- Base of a motion-capture glove: it rests on the back of the hand and carries everything above. 1,500 a year.
- Datum: x toward the little finger, y toward the fingertips.
- Four M2 standoffs on top, 4 mm across flats, at (-32.5, 33.5), (31, 7.5), (-26.6, 64.5) and (34.8, 56.2). Their screws come from the hand's side, with flat heads 4 x 0.8 mm.
- A 3 mm rib stands on top at (3, 62.5), turned 7.5° clockwise. Its two tabs, 5 mm long and 3 mm deep, sit at -15 and +9 mm along it.
- A pack of 52 x 30 mm is stuck on top at (-3, 31).
- A wrist strap, 20 x 1.5 mm, crosses at y = 21.8, turned 6° anticlockwise; a palm strap, 10 x 1 mm, at y = 52.
- A fist presses the rib down with up to 300 N.
- Nothing hard may touch the skin below the plate. Room: 100 x 80 mm.

The plate has to pass loads to the hand and stay smooth beneath. Flat acrylic, laser-cut, needs no tool at 1,500 a year; a second set-up counterbores and drills the screw holes.

Thickness is 4 mm. The screw heads sit in recesses 4.5 mm wide and 1 mm deep, 0.2 mm below the skin face, with 3 mm of plate left under them. The rib's 3 mm tabs end 1 mm short of the skin.

The rib's slots are 6.8 x 3.5 mm with R1.4 corners. They are 0.5 mm wider than the rib's sheet, whose thickness varies, and the round corners close in on the tab's edges and locate it.

Strap slots are 3 mm wide and 1.4 mm longer than each strap's width, with round ends that don't notch the acrylic. The outline, about 84 x 69 mm, stays inside the room allowed.

The model, in FreeCAD:

```python
"""Hand plate."""

import math

import FreeCAD as App
import Part
from FreeCAD import Vector

PLATE_T = 4
M2_CLEAR = 2.2
RECESS_D, RECESS_H = 4.5, 1  # the flat heads of the standoffs' screws lie sunk in the face that rests on the hand
HAND_OUTLINE = [(-41.2, 2, 2.5), (-31.5, 2, 2.5), (-29, 8, 3), (24, 8, 3), (28.5, 2.8, 2), (41, 2.8, 3), (37.6, 37, 0), (40, 61.5, 4), (27, 61.5, 4), (15, 67.5, 6),
                (-24, 71, 8), (-34, 63, 6), (-34, 41, 6), (-43.5, 30.5, 2)]
STANDOFFS = [(-32.5, 33.5), (31, 7.5), (-26.6, 64.5), (34.8, 56.2)]
RIB_AT = (3, 62.5)
RIB_SKEW = -7.5
RIB_T = 3
RIB_TABS = (-15, 9)
RIB_TAB_L = 5
TAB_SLOT_R, TAB_RUN_OUT = 1.4, 0.9  # a tab's slot runs out past each end of it, for corners that don't notch the sheet
TAB_SLOT_OVER = 0.5  # it is so much wider than the tab's sheet, whose thickness varies, because its round corners close in on the tab's edges
WRIST_W = 20
WRIST_AT = 21.8
WRIST_SKEW = 6
WRIST_SLOTS, STRAP_SLOT_W, SLOT_PLAY = (-37.3, 31.2), 3, 1.4  # the slots have round ends
PALM_W = 10
PALM_AT = 52
PALM_HALF = 25
Z = Vector(0, 0, 1)


def rounded_outline(corners):
    points = [Vector(x, y, 0) for x, y, radius in corners]
    bends = []  # where each corner's arc starts, its middle and where it ends
    for i, (x, y, radius) in enumerate(corners):
        corner = points[i]
        back = (points[i - 1] - corner).normalize()
        ahead = (points[(i + 1) % len(points)] - corner).normalize()
        half = back.getAngle(ahead) / 2
        inward = (back + ahead).normalize()
        run = radius / math.tan(half)
        bends.append((corner + back * run, corner + inward * (radius / math.sin(half) - radius), corner + ahead * run))
    edges = []
    for i, (start, middle, end) in enumerate(bends):
        if corners[i][2]:
            edges.append(Part.Arc(start, middle, end).toShape())
        edges.append(Part.LineSegment(end, bends[(i + 1) % len(bends)][0]).toShape())
    return Part.Face(Part.Wire(edges))


def strap_slot(length):
    r = STRAP_SLOT_W / 2
    h = length / 2 - r
    return Part.Face(Part.Wire([
        Part.LineSegment(Vector(r, -h, 0), Vector(r, h, 0)).toShape(),
        Part.Arc(Vector(r, h, 0), Vector(0, h + r, 0), Vector(-r, h, 0)).toShape(),
        Part.LineSegment(Vector(-r, h, 0), Vector(-r, -h, 0)).toShape(),
        Part.Arc(Vector(-r, -h, 0), Vector(0, -h - r, 0), Vector(r, -h, 0)).toShape(),
    ]))


RIB_FRAME = App.Placement(Vector(*RIB_AT, 0), App.Rotation(Z, RIB_SKEW))
WRIST_FRAME = App.Placement(Vector(0, WRIST_AT, 0), App.Rotation(Z, WRIST_SKEW))


def drill(shape, points, diameter, depth):
    return shape.cut([Part.makeCylinder(diameter / 2, depth, Vector(x, y, 0)) for x, y in points])


def hand_plate_blank():
    up = Vector(0, 0, PLATE_T)
    wrist_slot = strap_slot(WRIST_W + SLOT_PLAY).extrude(up)
    palm_slot = strap_slot(PALM_W + SLOT_PLAY).extrude(up)
    a, b = RIB_TAB_L / 2 + TAB_RUN_OUT, (RIB_T + TAB_SLOT_OVER) / 2
    tab_slot = rounded_outline([(x, y, TAB_SLOT_R) for x, y in ((-a, -b), (a, -b), (a, b), (-a, b))]).extrude(up)

    slots = [wrist_slot.translated(Vector(x, 0, 0)).transformed(WRIST_FRAME.toMatrix()) for x in WRIST_SLOTS]
    slots += [palm_slot.translated(Vector(x, PALM_AT, 0)) for x in (-PALM_HALF, PALM_HALF)]
    slots += [tab_slot.translated(Vector(x, 0, 0)).transformed(RIB_FRAME.toMatrix()) for x in RIB_TABS]
    return rounded_outline(HAND_OUTLINE).extrude(up).cut(slots)


plate = hand_plate_blank()
plate = drill(plate, STANDOFFS, M2_CLEAR, PLATE_T)
plate = drill(plate, STANDOFFS, RECESS_D, RECESS_H)

result = plate
Part.show(result)
```
